On top of a cart's tower two level rails stick out sideways and carry a sliding mast. Each rail needs a prop from below.

The datum is the corner where the post's outer face meets the rail's underside. Post and rail are both 30 mm square steel tube, in one plane, and the rail runs 210 mm out from the datum. The prop should meet the rail as near its end as it can. With the mast fully out, the rail presses down on the prop with about 750 N.

When the mast is drawn in, it passes 5 mm beside the inner face of the rail's outer end. Nothing may stand out past that face. The tower is outdoors all year. We build 150 carts, with two props each.

With only 5 mm beside the passing mast, gussets or lapped plates on the side are out. The prop must lie within the width of the tubes, so I make it from the same 30 x 30 x 2 box tube in S235 and butt it against both.

It rises at 40°. Its axis meets the rail 180 mm out from the post and the post 151 mm below the rail, which makes it 235 long. The mitred end covers 47 mm of the rail and stops about 7 mm short of the rail's end, so there is room for the weld.

At 40°, 750 N downward becomes about 1.17 kN along the tube. Its section of some 216 mm² carries that at little over 5 MPa.

Two mitre cuts on a saw finish it. It is then welded and coated with the tower.

The model, in CadQuery:

```python
"""Brace. Mitred to the post at z = 0 and to the top rail at its other end.

The origin lies on the post's outer face, 151 mm below the datum. z runs along the tube's axis, outward and up at 40 degrees; y is level, across the tube.
"""

import math
import cadquery as cq

TUBE_WALL = 2
POST = 30
BRACE_RUN, BRACE_ANGLE = 180, 40
BRACE_L = BRACE_RUN / math.cos(math.radians(BRACE_ANGLE))


def rounded_bar(w, h, radius, length):
    return (
        cq.Workplane("XY", origin=(0, 0, -POST))
        .rect(w, h)
        .extrude(length)
        .edges("|Z")
        .fillet(radius)
    )


def box_section(w, h, wall, length):
    bore = rounded_bar(w - 2 * wall, h - 2 * wall, 0.5 * wall, length)
    return rounded_bar(w, h, 1.5 * wall, length).cut(bore)


low, high = POST * math.tan(math.radians(BRACE_ANGLE)), POST / math.tan(math.radians(BRACE_ANGLE))
mitres = (
    cq.Workplane("XZ")
    .polyline([(-POST, -low), (POST, low), (POST, BRACE_L - high), (-POST, BRACE_L + high)])
    .close()
    .extrude(POST, both=True)
)

result = box_section(POST, POST, TUBE_WALL, BRACE_L + 2 * POST).intersect(mitres)
```
